A status light must show on the front of an indoor device, but its LED sits on a board further back. Design the piece that brings the light forward.

Measure from the inner side of the front wall. The wall is 1.7 mm thick there, with a round hole of 2.6 mm. The LED, 2.2 x 2 mm, is on the hole's axis with its top 4.05 mm behind the wall. Round the hole, a collar reaches 1.4 mm back from the wall; its bore is 3.8 mm, with three crush ribs whose tips lie on a 3.4 mm circle. The piece goes in from behind, must not fall out later, and must not press on the LED. It should end a little below the outer surface, so that it isn't scratched. We build 20,000 devices a year, with one light each.

Clear polycarbonate carries the light and bears being pressed between ribs without cracking. It is moulded in polished steel.

The piece is a stepped pin. Its body is 3.6 mm across where it enters the collar, so the ribs grip it by about 0.1 mm a side. A shoulder stops it on the inside of the wall. The neck is 2.5 mm, 0.1 less than the hole, and 1 mm long, so its end lies 0.7 mm below the outer surface.

Backwards the body is 3.7 mm long. That leaves 0.35 mm to the LED: close enough to collect its light, with no contact. If the ribs ever let go, the LED stops the pin long before the neck leaves its hole. Both parts taper forward for the mould, and a 0.2 mm chamfer leads the neck in.

The model, in CadQuery:

```python
"""Light pipe. Its origin is the shoulder that stops on the shell."""

import math
import cadquery as cq

DRAFT = 1
FIT = 0.1  # play between mouldings
CEILING_Z = 18.3  # inside of the face
LIGHT_D = 2.6
LIGHT_Z = 19.3
PIPE_D, PIPE_Z = 3.6, 14.6  # the LED, 0.35 behind it, keeps it captive
HOLDER_Z = 16.9  # rear end of the collar, where the body is PIPE_D across


def lean(height, angle=DRAFT):
    return height * math.tan(math.radians(angle))


pipe = (
    cq.Workplane("XZ")
    .polyline(
        [
            (0, PIPE_Z - CEILING_Z),
            (PIPE_D / 2 + lean(HOLDER_Z - PIPE_Z), PIPE_Z - CEILING_Z),
            (PIPE_D / 2 - lean(CEILING_Z - HOLDER_Z), 0),
            ((LIGHT_D - FIT) / 2, 0),
            ((LIGHT_D - FIT) / 2 - lean(LIGHT_Z - CEILING_Z, 2), LIGHT_Z - CEILING_Z),
            (0, LIGHT_Z - CEILING_Z),
        ]
    )
    .close()
    .revolve(360, (0, 0, 0), (0, 1, 0))
    .faces(">Z")
    .edges()
    .chamfer(0.2)
)

result = pipe
```
